The electronics bay of a cargo drone is a box whose corners are metal blocks. Thin panels meet the flat sides of those blocks, and rain must not pass between them.

- Seals one upright joint, 58 mm high, between a floor plate and a roof plate.
- One side of the joint is a flat, anodised block face.
- The other side stands parallel to it, 1.35 mm away. At some joints it is a panel lip with 6.8 mm of flat; at others it is a printed edge 4.2 mm wide.
- It must stay in place on the block while the panel is lowered or pushed in.
- Splash and dust to IP54, outdoors.
- 480 a year.

The gap is fixed at 1.35 mm and both faces are flat, so a plain strip is enough. I cut it by laser from 2 mm closed-cell foam, which the joint squeezes by (2 − 1.35) / 2, about a third. That takes up small errors in the panels without pushing thin sheet outward.

The strip is 58 mm long, so it reaches from plate to plate and leaves no open end. At 6 mm wide it is narrower than the lip's flat and wider than the 4.2 mm printed edge, which may therefore land a little to either side. One size serves every joint.

An adhesive back holds it on the block during assembly. Laser cutting needs no die, and many strips nest in one sheet.

The model, in build123d:

```python
"""Corner seal, drawn lying flat: its height in the joint runs along y, and the face at z = 0 sticks to the block. A panel's lip or a printed edge squeezes it by a third"""

from build123d import *

FOAM_SHEET = 2
ROOM_H = 58
CORNER_SEAL_W = 6


def outline(corners):
    """A polygon; a third number rounds that corner."""
    with BuildSketch() as sketch:
        Polygon(*[corner[:2] for corner in corners], align=None)
        for x, y, radius in [corner for corner in corners if len(corner) == 3]:
            fillet(sketch.vertices().sort_by_distance((x, y, 0))[0], radius)
    return sketch.sketch


def panel(x0, x1, y0, y1, radius=0):
    return outline([(x, y, radius) if radius else (x, y) for x, y in ((x0, y0), (x1, y0), (x1, y1), (x0, y1))])


def boss(plane, sketch, height, mode=Mode.ADD):
    extrude(plane * sketch, height, dir=plane.z_dir, mode=mode)


sketch = panel(-CORNER_SEAL_W / 2, CORNER_SEAL_W / 2, -ROOM_H / 2, ROOM_H / 2)
thickness = FOAM_SHEET

with BuildPart() as part:
    boss(Plane.XY, sketch, thickness)

result = part.part
```
